- Floor of a driverless truck's welded chassis; 300 a year. Datum: floor midway between the drive wheels, x forward, z up.
- Four 6 mm walls stand on it at z 30, outer faces at y ±160 and x ±245. Each has two 30 mm tabs, at x ±170 or y ±90.
- Through it pass drive wheels (y ±245 to ±295, 145 long at this level) and casters sweeping 146 mm at (-300, ±220) and 165 mm at (333, ±135).
- A floor camera looks down through a 155 mm tube at the centre.
- Screws: battery M6 (-398 and -358, ±157); side frames M5 (±145 and ±185, ±288); wheel guards M4 (±115, ±261 and ±286); end brackets M5 (378 and -423, ±18).
- Side panels hang on 8 mm pins, pressed into this part at (±105 and ±235, ±310).
- Bumper bands, inner face R520.8 about x ∓46, give 22 mm, then must meet this part.
- Suspension heels land on it: the rockers' at about x 25 to 50 and -215 to -195, y ±230 to ±242; the front beam's at x 315 to 335, about y ±28 to ±46. Keep 20 mm off the floor.

Nearly everything here is a position in one plane, so the part is a flat laser-cut plate with the screw holes tapped. The eight pin holes are cut small and reamed to 8 H7, as a laser-cut hole is too rough to hold a pressed pin. It is 6 mm S355, which gives the M6 screws six turns of thread and the suspension heels a hard landing.

The ends are arcs of R498.8, exactly 22 mm inside the band's inner face, so the plate's edge takes the blow once the bumper is used up. The middle is 638 mm wide to carry the panel pins, and the sides run in towards the ends, where the bumper wraps round.

Caster holes of 148 and 168 mm clear the sweeps by 1 to 1.5 mm all round. Larger ones would only weaken the corners. The wheel notches are 156 mm long and open to the side, with 10 mm corner radii. Their inner edges, at y ±238, leave the rockers' front heels 8 of their 12 mm to land on. Tab slots have 0.4 mm of play, so the walls drop in and locate themselves for welding. The underside is 24 mm above the floor, which leaves 4 mm for the pins to stick out.

The model, in CadQuery:

```python
"""Base plate."""

import math
import cadquery as cq

ARC_X = -46  # centre of the front's plan arcs; the rear is its mirror image
PANEL_PIN_Y = 310
PANEL_PIN_XS = (-235, -105, 105, 235)
BAND_R = 522
BAND_HALF = 321
BAND_T = 1.2
BAND_ARC = 34
BAND_FLAT = 3
EDGE_SWITCH = 3
EDGE_OVERTRAVEL = 19
BASE_Z, BASE_T, BASE_HALF = 24, 6, 319
BASE_INSET = BAND_T + EDGE_SWITCH + EDGE_OVERTRAVEL  # its ends lie so far inside the band's outer face
BASE_WAIST, BASE_SLANT = 260, 60  # it is full width so far along, then runs in
WALL_X = 245
WALL_Y = 160
WALL_T = 6
DOWEL = (8, 12)
TAB_L = 30
SIDE_TAB_X = 170
CROSS_TAB_Y = 90
WHEEL_NOTCH = (156, 238)  # length, inner edge
SHROUD_D = 159
SHROUD_WALL = 2
FOOT_SCREW_XS, FOOT_SCREW_Y = (-185, -145, 145, 185), 288
GUARD_HALF = 100
GUARD_FOOT = 24
GUARD_YS = (251, 296)
BRACKET_FOOT_HOLES = [(-17, 18), (-17, -18)]
SCANNER_X, CHARGER_X = 395, 440
REAR_CASTER_X, REAR_CASTER_Y, FRONT_CASTER_X, FRONT_CASTER_Y = -300, 220, 333, 135  # swivel axes
REAR_CASTER, FRONT_CASTER = (75, 105, 148), (100, 130, 168)  # wheel, height, hole in the base plate; the front ones meet a step first
BATTERY_X = -332
BATTERY_FEET, BATTERY_FOOT_X = (40, 314), -46  # its screw pattern, and that pattern's middle from the battery's


def polar(radius, angle):
    return radius * math.cos(math.radians(angle)), radius * math.sin(math.radians(angle))


def corners(length, width):
    return [(i * length / 2, j * width / 2) for i in (1, -1) for j in (1, -1)]


def body_plan(radius, half_width):
    """The body seen from above: two arcs and two flats."""
    x = ARC_X + math.sqrt(radius ** 2 - half_width ** 2)
    return (
        cq.Workplane("XY", origin=(0, 0, BASE_Z))
        .moveTo(-x, -half_width)
        .lineTo(x, -half_width)
        .threePointArc((ARC_X + radius, 0), (x, half_width))
        .lineTo(-x, half_width)
        .threePointArc((-(ARC_X + radius), 0), (-x, -half_width))
        .close()
    )


def hoop_corner(inset):
    """The corner radius of a hoop that lies so far inside the band's outer face."""
    cos, sin = polar(1, BAND_ARC)
    return (BAND_HALF - BAND_R * sin - BAND_FLAT * cos) / (1 - sin) - inset


CASTER_XYS = [(x, side * y) for x, y in ((REAR_CASTER_X, REAR_CASTER_Y), (FRONT_CASTER_X, FRONT_CASTER_Y)) for side in (1, -1)]
CASTER_SIZES = (REAR_CASTER, REAR_CASTER, FRONT_CASTER, FRONT_CASTER)
BATTERY_SCREWS = [(BATTERY_FOOT_X + x, y) for x, y in corners(*BATTERY_FEET)]
GUARD_SCREWS = [(side * (GUARD_HALF + GUARD_FOOT - 9), y) for side in (1, -1) for y in (GUARD_YS[0] + 10, GUARD_YS[1] - 10)]
PANEL_PINS = [(x, side * PANEL_PIN_Y) for side in (1, -1) for x in PANEL_PIN_XS]

tapped = {
    4: [(x, side * y) for x, y in GUARD_SCREWS for side in (1, -1)],
    5: [(x, side * FOOT_SCREW_Y) for x in FOOT_SCREW_XS for side in (1, -1)]
       + [(end * (at + x), y) for end, at in ((1, SCANNER_X), (-1, CHARGER_X)) for x, y in BRACKET_FOOT_HOLES],
    6: [(BATTERY_X + x, y) for x, y in BATTERY_SCREWS]}

side = [(BASE_WAIST + BASE_SLANT, BAND_HALF - BASE_INSET), (BASE_WAIST, BASE_HALF)]
side += [(-x, y) for x, y in side[::-1]]
waist = (
    cq.Workplane("XY", origin=(0, 0, BASE_Z))
    .polyline(side + [(-x, -y) for x, y in side])
    .close()
    .extrude(BASE_T)
)
wheel_notches = (
    cq.Workplane("XY", origin=(0, 0, BASE_Z))
    .pushPoints([(0, BASE_HALF), (0, -BASE_HALF)])
    .rect(WHEEL_NOTCH[0], 2 * (BASE_HALF - WHEEL_NOTCH[1]))
    .extrude(BASE_T)
    .edges("|Z")
    .fillet(10)
)

plate = (
    body_plan(BAND_R - BASE_INSET, BAND_HALF - BASE_INSET)
    .extrude(BASE_T)
    .edges("|Z")
    .fillet(hoop_corner(BASE_INSET))
    .union(waist)
    .cut(wheel_notches)
    .pushPoints([(0, 0)])
    .circle(SHROUD_D / 2 - SHROUD_WALL)
    .cutThruAll()
)
for centre, (*_, hole) in zip(CASTER_XYS, CASTER_SIZES):
    plate = plate.pushPoints([centre]).circle(hole / 2).cutThruAll()
plate = (
    plate
    .rarray(2 * SIDE_TAB_X, 2 * WALL_Y - WALL_T, 2, 2)
    .rect(TAB_L + 0.4, WALL_T + 0.4)
    .cutThruAll()
    .rarray(2 * WALL_X - WALL_T, 2 * CROSS_TAB_Y, 2, 2)
    .rect(WALL_T + 0.4, TAB_L + 0.4)
    .cutThruAll()
    .pushPoints(PANEL_PINS)
    .circle(DOWEL[0] / 2)
    .cutThruAll()
)
for size, points in tapped.items():
    plate = plate.pushPoints(points).circle(size / 2).cutThruAll()

result = plate
```
